The heated oil tank of a filling machine stands in a metal block that operators must not touch. A cover is needed round the block's front and sides. Take the tank's axis as the plan datum and the underside of the cover's floor plate as height zero. The block is 60 mm wide, reaches 29 mm to front and rear, and has front corners of 6 mm radius. It stands from 1 to 146 mm high and is held at about 60 °C, and its rear face is bolted to the machine. Two 1 mm plates, at 0 to 1 mm and 156 to 157 mm, close the cover's ends and carry its screws. A pump's housing begins 66 mm to the right of the axis. The bracket that holds the block comes nearer: it begins 35 mm to the right, from 24 mm behind the axis rearward and from 50 to 150 mm high. Oil drips and wiping with alcohol are normal. One per machine, 300 machines a year.

Hands should meet a surface that no heater touches, so the cover keeps an air gap all round: 3 mm at the sides, 2 mm in front and about 1.8 mm at the corners. How warm it gets has to be measured, above all at the lower rim: the floor plate lies against the block and leads its heat straight into the skin, so the rim comes close to the block's 60 °C.

It is one strip of 1 mm type 304, laser-cut and formed into a U, 68 mm wide and 157 mm high. That height makes both end plates flush with its rims. That width leaves 1 mm to the bracket on the right. The sides end level with the block's rear face, so the open back slides over the block from the front.

The two front corners are rolled to a 10 mm inside radius, which leaves no sharp edge and wipes clean. There are no holes in the skin, because the end plates take the screws. Once they are welded in, skin and seams are brushed together, and stainless needs no paint that alcohol could lift.

The part in CadQuery (millimetres):

```python
"""Jacket."""

import cadquery as cq

SKIN_BREAK = 0.2
JACKET_HALF = 34
JACKET_Y = (-32, 29)
JACKET_T = 1
JACKET_R = 10
JACKET_H = 157


def folded(half, y, radius):
    """A block as high as the jacket, open side at +y, rounded at the two bends."""
    return (
        cq.Workplane("XY", origin=(0, y, 0))
        .box(2 * half, JACKET_Y[1] - y, JACKET_H, centered=(True, False, False))
        .edges("|Z and <Y")
        .fillet(radius)
    )


def break_skins(part):
    """Breaks the cut edge of a bent sheet, round each skin."""
    return part.edges("(|Z and >Y) or ((>Z or <Z) and (not >Y))").chamfer(SKIN_BREAK)


brushed = True

part = folded(JACKET_HALF, JACKET_Y[0], JACKET_R + JACKET_T).cut(
    folded(JACKET_HALF - JACKET_T, JACKET_Y[0] + JACKET_T, JACKET_R)
)
if brushed:
    part = break_skins(part)

result = part
```
